Background: the tail of an underwater camera boat screws into its moulded ABS hull, and the hull needs a female thread. Measure from the front of the thread's 16 mm long place in the hull.
- The hull's bore widens from 75.8 mm at the front to 76.1 mm at the back.
- Two hull ribs, 1.2 mm thick and 10 mm either side of the middle, reach 3 mm into this place at the bottom.
- The tail's male thread is M72 x 2 and lies from 4 to 13 mm. Its shoulder stops at 16 mm.
- A loaded tray needs a 68 mm passage.
- Strong hands apply 3 N m; water at 3 m adds 134 N on the shoulder.
- Our presses have no unscrewing drive. We make 3,000 boats a year.

Our presses can't turn a threaded core out of the part, so I mould a plain ABS ring and cut the thread on a lathe. As a separate ring it also spares the hull a thick band.

The blank's 69.2 mm bore leaves stock for turning. M72 x 2 runs over the rear 11.5 mm, of which the tail engages 8.5 mm. A relief 3 mm long ahead of it gives the tool somewhere to stop. The front lip is moulded to 70.2 mm, which clears the tray. About 1.9 mm of wall remains behind the thread.

The outside tapers with the hull's bore and leaves a 0.1 mm cement line at the back. Two notches fit over the hull's ribs and set the ring's angle. At 3 N m the bond carries 79 N round the ring, and the water's 134 N along it. Together that is 156 N over some 3,800 mm², or 0.04 MPa. The flat back face takes the tail's shoulder.

CAD program (CadQuery, mm):

```python
"""Thread ring. The hull's female thread, or its moulded blank; its front is at y = 0."""

import math
import cadquery as cq

DRAFT = 0.5  # long cores and ribs
BOND = 0.1  # cement line
NOSE_L = 42
BORE_R = 37  # at the end of the nose
RIB_T = 1.2  # ribs at their thin end
CRADLE_X = 10
KEY_L = 3  # the hull's ribs reach this far into the thread ring
THREAD_D = 72
RING_Y, RING_L = 145.5, 16
RING_BORE_R, RING_BLANK_R = 35.1, 34.6
RING_RELIEF_Y, RING_THREAD_Y = 1.5, 4.5  # from the ring's front
RING_RELIEF_R = 36.2


def lean(length, angle=DRAFT):
    return length * math.tan(math.radians(angle))


def bore_r(y):
    """Radius of the hull's drafted bore."""
    return BORE_R + lean(y - NOSE_L)


def across(y):
    """A workplane square to the ring's axis, with x to port and y up; its normal points forward."""
    return cq.Workplane("XZ", origin=(0, y, 0))


blank = False

outer = [
    (bore_r(RING_Y + RING_L) - BOND, RING_L),
    (bore_r(RING_Y + RING_L) - BOND - lean(RING_L, 0.65), 0.5),
    (bore_r(RING_Y) - 0.4, 0),
    (RING_BORE_R + 0.3, 0),
    (RING_BORE_R, RING_RELIEF_Y),
]
if blank:
    inner = [
        (RING_BLANK_R, RING_RELIEF_Y + 0.5),
        (RING_BLANK_R + lean(RING_L, 0.6), RING_L),
    ]
else:
    inner = [
        (RING_RELIEF_R, RING_RELIEF_Y),
        (RING_RELIEF_R, RING_THREAD_Y),
        (THREAD_D / 2, RING_THREAD_Y),
        (THREAD_D / 2, RING_L),
    ]

ring = cq.Workplane("XY").polyline(outer + inner).close().revolve(360, (0, 0, 0), (0, 1, 0))
keyways = (
    across(KEY_L + 0.1)
    .pushPoints([(CRADLE_X, -BORE_R), (-CRADLE_X, -BORE_R)])
    .rect(RIB_T + 0.25, 10)
    .extrude(KEY_L + 0.1, taper=-1)
)

result = ring.cut(keyways)
```
